Refrigerant vapour and liquid enter a car's suction accumulator through this pipe, which joins a coupling socket to the vessel's dome. From the dome's top centre, the aluminium dome offers a 19.2 mm port on its axis, 7 mm long downward, with a baffle 24 mm below the top; the aluminium socket has a 19.2 mm seat, 7.5 mm deep, whose stop lies 62.6 mm up and 5.7 mm off the axis, leaning 8° the same way. The joints are brazed, the passage must be at least 133 mm², proof pressure is 25 bar, and a 100 N side push may act on the socket's mouth, 97 mm up; 50,000 are made yearly.

Both seats call for a 19 mm tube with 0.1 mm of brazing gap. With a 1.9 mm wall its bore is 15.2 mm, or 181 mm². The side push bends it at the dome with 100 × 97 = 9,700 N·mm; divided by a section modulus of 398 mm³, that is 24 MPa.

Aluminium 6063 brazes to both neighbours. The tube is bent soft and then aged to T6, though the brazing heat takes some of that back.

A single 8° bend of 42 mm radius starts about 19 mm above the dome, so the port sees a straight length. Below, the pipe ends 9 mm under the dome's top, 2 mm beyond the port, where the braze can't close its mouth. The 15 mm left above the baffle gives the jet π × 15.2 × 15 = 716 mm² to spread through.

CAD program (CadQuery, mm):

```python
"""Inlet pipe. The origin is the dome's top centre; up, out of the vessel, is -X."""

import math

import cadquery as cq

PIPE_D = 19
PIPE_R = 42  # the tightest bend that the soft tube bears
PIPE_WALL = 1.9
INLET_DEPTH = 9
INLET_NECK, INLET_LEG, INLET_CRANK, INLET_ROLL = 22, 41, 8, 45

crank = math.radians(INLET_CRANK)
bend = PIPE_R * math.tan(crank / 2)  # from the corner to each end of the bend


def along_leg(distance):
    """The point at a distance from the corner along the cranked leg."""
    return (-INLET_NECK - distance * math.cos(crank), -distance * math.sin(crank))


# The pipe is bent flat in XY, then rolled about its neck
path = (
    cq.Workplane("XY")
    .moveTo(INLET_DEPTH, 0)
    .lineTo(-INLET_NECK + bend, 0)
    .tangentArcPoint(along_leg(bend), relative=False)
    .lineTo(*along_leg(INLET_LEG))
)

tube = (
    cq.Workplane("ZY", origin=(INLET_DEPTH, 0, 0))
    .circle(PIPE_D / 2)
    .circle(PIPE_D / 2 - PIPE_WALL)
    .sweep(path)
    .rotate((0, 0, 0), (1, 0, 0), INLET_ROLL)
)

result = tube
```
